- Backs a sliding steel bolt that stops a rolling mould.
- Datum: top of the shelf it is welded to (z = 0) and the bolt's rear face (y = 0, y rearward).
- Bolt: 76.2 mm high, centre at z = 47.5. It slides 50 mm along x, past this part, with 0.15 mm of play.
- A damper, 20 mm round with a nut of 30 mm across flats, sticks out 44 mm behind the bolt at z = 47.5. It travels with the bolt and ends up in line with this part.
- The shelf ends at y = 99.
- Load: 2.9 kN rearward, once per mould.
- 12 a year; dust.

The damper has to pass through the very place where the bolt needs support, so the part is a fork: two prongs behind the bolt, and a notch between them. The notch is 40 mm high, which clears the nut's 34.6 mm corners, and 50 mm deep, 6 mm more than the damper needs.

Each prong meets the bolt over 18 mm of height. On 12.7 mm plate that is 460 mm² in all, so 2.9 kN presses with 6 MPa.

The web behind the notch is the weakest place. The upper prong's 1.45 kN, 49 mm above the notch's lower edge, bends its 38 mm to 23 MPa.

The outline is 88 x 92 mm with the upper rear corner cut off. It is S235, laser-cut and welded upright on the shelf.

The model, in CadQuery:

```python
"""Stop fork, drawn lying flat: x runs rearward from the prongs' faces (the brief's y), y runs up from the shelf (the brief's z)."""

import cadquery as cq

T13 = 12.7
LARGE_T = 63
STOP_JAW_RISE = 16
w, h, tip, toe, t = 88, 92, 55, 60, T13
FORK_NOTCH = (50, 40)

BOLT_RISE = LARGE_T / 2 + STOP_JAW_RISE

# the bolt slides on its prongs, and the damper passes between them
notch = (
    cq.Workplane("XY")
    .center(0, BOLT_RISE)
    .rect(2 * FORK_NOTCH[0], FORK_NOTCH[1])
    .extrude(t)
    .edges("|Z")
    .fillet(8)
)

result = (
    cq.Workplane("XY")
    .polyline([(0, 0), (w, 0), (w, toe), (tip, h), (0, h)])
    .close()
    .extrude(t)
    .cut(notch)
)
```
